A steel centre plate covers the breakers of a panelboard. This part carries that cover on to the lower edge of the door opening and takes the lower two screws of the hinged front.

Datum: the centre plate's lower edge on its face; y away from the plate, z toward the user.

- Centre plate: a pan of 1.5 mm sheet, 277 wide outside, walls rising forward to flanges at z = 23.3, which reach out to x = ±157. Holes of 5.4 mm at x = ±106.5, y = -13 for 10-32 thread-rolling screws.
- Behind the plate stand its brackets, out to x = ±99 between y = -16 and -35, and the breakers, out to x = ±93 from y = -43 upward.
- The opening shows everything down to y = 103.5.
- The front's frame seats at z = 23.3, about x = ±148. Its 10-32 machine screws come at y = 89.5.
- A screwdriver pushes with 50 N on either screw; nothing supports the part beyond the plate.
- The front is earthed through these screws.

Make 4,000 a year, for indoor use.

The 50 N push acts 102.5 mm beyond the last support, the two screws at y = -13, so the joint to the centre plate must carry bending. A short lap alone would leave that to two screws. Instead both side walls run on for 100 mm behind the plate as angles, 20 mm high, which bear on its back. I estimate 150 MPa in them with one screw pushed, to be tested.

The part is 1.5 mm steel, punched on a turret, given seven bends and painted. It is 278 mm wide inside, so it slips round the plate's walls with 0.5 mm at each side. A tongue laps 14 mm under the plate and closes the seam.

The end wall stands at y = 115.5, past the visible edge. Flanges at z = 23.3 carry the frame. Their screw holes are tapped collars, 2.8 mm deep, plugged during painting so that bare thread makes the earth connection.

The model, in CadQuery:

```python
"""Bottom cover."""

import cadquery as cq

UNF_10 = (4.83, 0.794)
PILOT_10 = 4.4
COLLAR_H = 1.3
TRIM_T = 2
FRAME_T = 1.2
GROOVE_X = 148
GROOVE_DEEP = 5.5
BOTTOM_SCREW_Y = -354
GROOVE_Z = -TRIM_T - GROOVE_DEEP
STACK_Y = -21.5
FRONT_T, FRONT_Z, FRONT_L = 1.5, -32, 486
PAN_W, FLANGE_OUT = 274, 157
SKIRT, LAP = 10, 14
ARM_L, ARM_X, ARM_H, ARM_PLAY = 100, 99, 17, 0.5  # an end cover's walls run on behind the centre plate's corners as two angles
COVER_W = PAN_W + 2 * (FRONT_T + ARM_PLAY)
TONGUE_W = COVER_W - 4 * FRONT_T
LAP_SCREW_X = 106.5
LAP_SCREW_Y = 230
BOTTOM_COVER_L = 115.5
COVER_SEAM = 0.2


def collars(body, places, d, t, z, h=COLLAR_H):
    """Holes with a collar drawn down from the underside z of sheet t."""
    plane = cq.Workplane("XY", origin=(0, 0, z - h)).pushPoints(places)
    collar = plane.circle((d + t) / 2).extrude(h)
    hole = plane.circle(d / 2).extrude(h + 2 * t)
    return body.union(collar).cut(hole)


def pair(x, y):
    return [(-x, y), (x, y)]


FLANGE_Z = GROOVE_Z - FRAME_T - FRONT_Z

length = BOTTOM_COVER_L
screw_y = BOTTOM_SCREW_Y

t = FRONT_T
inside = COVER_W / 2
outside = inside + t

# walls, seating flanges and skirts
half = [
    (outside, -2 * t),
    (outside, FLANGE_Z - t),
    (FLANGE_OUT - t, FLANGE_Z - t),
    (FLANGE_OUT - t, FLANGE_Z - SKIRT),
    (FLANGE_OUT, FLANGE_Z - SKIRT),
    (FLANGE_OUT, FLANGE_Z),
    (inside, FLANGE_Z),
    (inside, -t),
]
pan = (
    cq.Workplane("XZ", origin=(0, length - 2 * t, 0))
    .polyline(half + [(-x, z) for x, z in reversed(half)])
    .close()
    .extrude(length - 2 * t - COVER_SEAM)
    .edges("|Y")
    .filter(lambda e: min(abs(e.Center().z - z) for z in (-t, FLANGE_Z - t)) < 0.01)
    .fillet(t)
    .edges("|Y and (<Z or >Z)")
    .fillet(2 * t)
)

# floor and end wall
tongue = (
    cq.Workplane("YZ", origin=(-TONGUE_W / 2, 0, 0))
    .polyline([
        (-LAP, -2 * t),
        (length + t, -2 * t),
        (length + t, FLANGE_Z),
        (length, FLANGE_Z),
        (length, -t),
        (-LAP, -t),
    ])
    .close()
    .extrude(TONGUE_W)
    .edges(cq.selectors.NearestToPointSelector((0, length, -t)))
    .fillet(t)
    .edges("|X and <Z and >Y")
    .fillet(2 * t)
)

# angles behind the centre plate's corners
arm = (
    cq.Workplane("XZ", origin=(0, COVER_SEAM, 0))
    .polyline([
        (ARM_X, -2 * t),
        (outside, -2 * t),
        (outside, ARM_H),
        (inside, ARM_H),
        (inside, -t),
        (ARM_X, -t),
    ])
    .close()
    .extrude(ARM_L + COVER_SEAM)
    .edges(cq.selectors.NearestToPointSelector((inside, (COVER_SEAM - ARM_L) / 2, -t)))
    .fillet(t)
    .edges("|Y and <Z and >X")
    .fillet(2 * t)
)

cover = pan.union(tongue).union(arm).union(arm.mirror("YZ"))
cover = collars(cover, pair(LAP_SCREW_X, LAP_SCREW_Y - FRONT_L / 2), PILOT_10, t, -2 * t)
cover = collars(cover, pair(GROOVE_X, abs(screw_y - STACK_Y) - FRONT_L / 2), UNF_10[0], t, FLANGE_Z - t)

result = cover
```
